A floor-standing leg trainer rests on two cross tubes, and at each end of its central beam one part has to join beam to tube. Take the tube's axis as datum, with x pointing away from the beam. The tube is 50 mm in diameter. The beam is 80 wide and 20 high, from 8 to 28 above the axis; its end is cut on a slant, from x −20 at the top to x −28 at the bottom, and is open. Two M8 bolts pass through the tube, 56 apart along it and leaning 45° outward from vertical. When someone leans on a pedal, the joint carries up to 69 N m of twist about the beam's length and about 450 N down. Indoor use; 6,000 a year.

The joint has to hug a round tube, close an open beam end and carry twist, all in little height. One 80 mm wide strip of 3 mm sheet does this, laser-cut, bent and rolled, with the bolt holes drilled after forming.

From the tube's crown it wraps 78° outward at 25 mm inside radius, so both bolts at 45° clamp it on a full seat. Toward the beam it runs flat for 16 mm, its top at 28, flush with the beam. It then bends down 68° into a 17.5 mm flange that lies on the slanted end and closes it down to the underside. The flange passes the tube with about 1 mm to spare. It is welded to the beam.

Twist governs: 3 × 69 N m / (80 × 3²) = 288 MPa of shear. S235 gives at about 136, and S355 at about 205, so even S355 would hold only about 49 N m before it yields. So the strip is S600MC: that gives at about 346 MPa and holds about 83 N m, and at 3 mm it still takes the 3 mm inside radius of the bend. Too much heat would soften it, so it is welded with little. The 9 mm holes give the M8 bolts some play.

The model, in CadQuery:

```python
"""Saddle, of S600MC sheet."""

import math
import cadquery as cq

TUBE_D = 50
BEAM_W = 80
SADDLE_T, SADDLE_FLAT, SADDLE_WRAP, SADDLE_FLANGE = 3, 16, 78, 17.5  # the flange that closes the beam
BEAM_MITRE = 22
SADDLE_BEND = 90 - BEAM_MITRE
BASE_BOLT_Y, BASE_BOLT_LEAN, BASE_BOLT_HOLE = 28, 45, 9


def polar(radius, degrees):
    return radius * math.cos(math.radians(degrees)), radius * math.sin(math.radians(degrees))


def bend(radius, degrees):
    """A point about the centre of the bend between flange and flat."""
    x, z = polar(radius, degrees)
    return x - SADDLE_FLAT, z + TUBE_D / 2 - SADDLE_T


INNER, OUTER = TUBE_D / 2, TUBE_D / 2 + SADDLE_T
WRAP_MID, WRAP_END = 90 - SADDLE_WRAP / 2, 90 - SADDLE_WRAP
BEND_MID, BEND_END = 90 + SADDLE_BEND / 2, 90 + SADDLE_BEND
flange_x, flange_z = polar(SADDLE_FLANGE, SADDLE_BEND)

saddle = (
    cq.Workplane("XZ")
    .moveTo(*bend(SADDLE_T, BEND_END))
    .threePointArc(bend(SADDLE_T, BEND_MID), (-SADDLE_FLAT, INNER))
    .lineTo(0, INNER)
    .threePointArc(polar(INNER, WRAP_MID), polar(INNER, WRAP_END))
    .lineTo(*polar(OUTER, WRAP_END))
    .threePointArc(polar(OUTER, WRAP_MID), (0, OUTER))
    .lineTo(-SADDLE_FLAT, OUTER)
    .threePointArc(bend(2 * SADDLE_T, BEND_MID), bend(2 * SADDLE_T, BEND_END))
    .line(-flange_x, -flange_z)
    .line(*polar(SADDLE_T, BEND_END - 180))
    .close()
    .extrude(BEAM_W / 2, both=True)
)

bolt_x, bolt_z = polar(1, 90 - BASE_BOLT_LEAN)
base_bolts = (
    cq.Workplane(cq.Plane(origin=(0, 0, 0), xDir=(0, 1, 0), normal=(bolt_x, 0, bolt_z)))
    .pushPoints([(-BASE_BOLT_Y, 0), (BASE_BOLT_Y, 0)])
    .circle(BASE_BOLT_HOLE / 2)
    .extrude(TUBE_D)
)

result = saddle.cut(base_bolts)
```
